Something has to stop a burette's lead screw from turning while it travels 92 mm, and to carry the magnet that tells the controller where home is.

Take the shoulder near the screw's top as z = 0 and its axis as the origin. Above the shoulder is a journal, 4.98 mm across and 12 mm long, with a cross hole along x at z 5 for a pin of 2 x 8 mm. A fixed steel rod, 5 mm across, runs parallel to the screw at y −12. The sensor lies below x −8, y −5; the magnet is 4 mm across and 3 mm high and should face down at z 0.

The screw's torque is about 85 N mm, and 300 N mm when the motor stalls. Stay within 18 mm of the axis, and in front of y 10, where the motor stands. It runs dry, at up to 40 °C. 2,000 a year.

At 12 mm from the axis the rod takes 85 / 12 = 7 N, and 25 N at stall. PA6 slides dry on steel under such a load, and one moulding joins the three places that matter.

A boss 10 mm across and 9 mm high sits on the journal. The pin's hole is 1.96 mm, tight on the 2 mm pin, which passes the torque on. The eye for the rod is a slot, 5.15 mm wide and 5.8 mm long towards the axis. It guides only against turning, so a rod slightly out of place can't bend the screw sideways. Its 0.15 mm of play lets the screw turn by 0.7° at each reversal.

A plate 2.5 mm thick ties boss, eye and magnet holder together, with a rib 8 mm high between boss and eye, where the load runs. The magnet is glued into a pocket open at z 0.

CAD program (build123d, mm):

```python
"""Guide shoe. It keeps the spindle from turning, and carries the home magnet."""

from math import radians, tan
from build123d import *

PRESS = 0.04
WALL = 2.5
AXIS_Z = 28
PIN_D = 2
END_D = 5
ROD_Y = -12
ROD_D = 5
SHOE_H, CROSS_PIN_Z, MAGNET_AT, MAGNET = 9, 5, (-8, -5), (4, 3)


def outline(points, plane=Plane.XY):
    """A polygon; a third number rounds that corner."""
    with BuildSketch(plane) as sketch:
        Polygon(*[p[:2] for p in points], align=None)
        for x, y, radius in (p for p in points if len(p) == 3):
            fillet(sketch.vertices().sort_by_distance((x, y, 0))[0], radius)
    return sketch.sketch


def revolved(profile):
    """A profile of (radius, height) turned about z."""
    with BuildPart() as body:
        revolve(outline(profile, Plane.XZ), Axis.Z)
    return body.part


def rod(d, start, end, at=(0, 0), draft=0.0):
    """An upright round; with draft it narrows from start to end."""
    r = d / 2
    return Pos(*at) * revolved([(0, start), (r, start), (r - abs(end - start) * tan(radians(draft)), end), (0, end)])


def toward(way, at=(0, 0, AXIS_Z)):
    """Puts a piece's z along a level direction."""
    return Pos(at) * {"-y": Rot(90, 0, 0), "+y": Rot(-90, 0, 0), "+x": Rot(0, 90, 0), "-x": Rot(0, -90, 0)}[way]


with BuildPart() as shoe:
    add([rod(END_D + 5, 0, SHOE_H, draft=0.6), rod(ROD_D + 4.6, 0, SHOE_H, (0, ROD_Y), 0.6), rod(MAGNET[0] + 3, 0, MAGNET[1] + 1.5, MAGNET_AT, 0.6)])
    with BuildSketch():
        Polygon((0, 0), MAGNET_AT, (0, ROD_Y), (3, ROD_Y), (3, 0), align=None)
    extrude(amount=WALL)
    with BuildSketch():
        with Locations((0, ROD_Y / 2)):
            Rectangle(2, -ROD_Y)
    extrude(amount=SHOE_H - 1, taper=0.6)
    with BuildSketch(Plane.XY.offset(SHOE_H)):  # a slot, so that the rod guides only against turning
        with Locations((0, ROD_Y)):
            SlotOverall(ROD_D + 0.8, ROD_D + 0.15, rotation=90)
    extrude(amount=-SHOE_H, taper=-0.6, mode=Mode.SUBTRACT)
    add([rod(END_D, 0, SHOE_H), rod(MAGNET[0] + 0.15, 0, MAGNET[1], MAGNET_AT)], mode=Mode.SUBTRACT)
    add(toward("+x", (0, 0, CROSS_PIN_Z)) * rod(PIN_D - PRESS, -6, 6), mode=Mode.SUBTRACT)

result = shoe.part
```
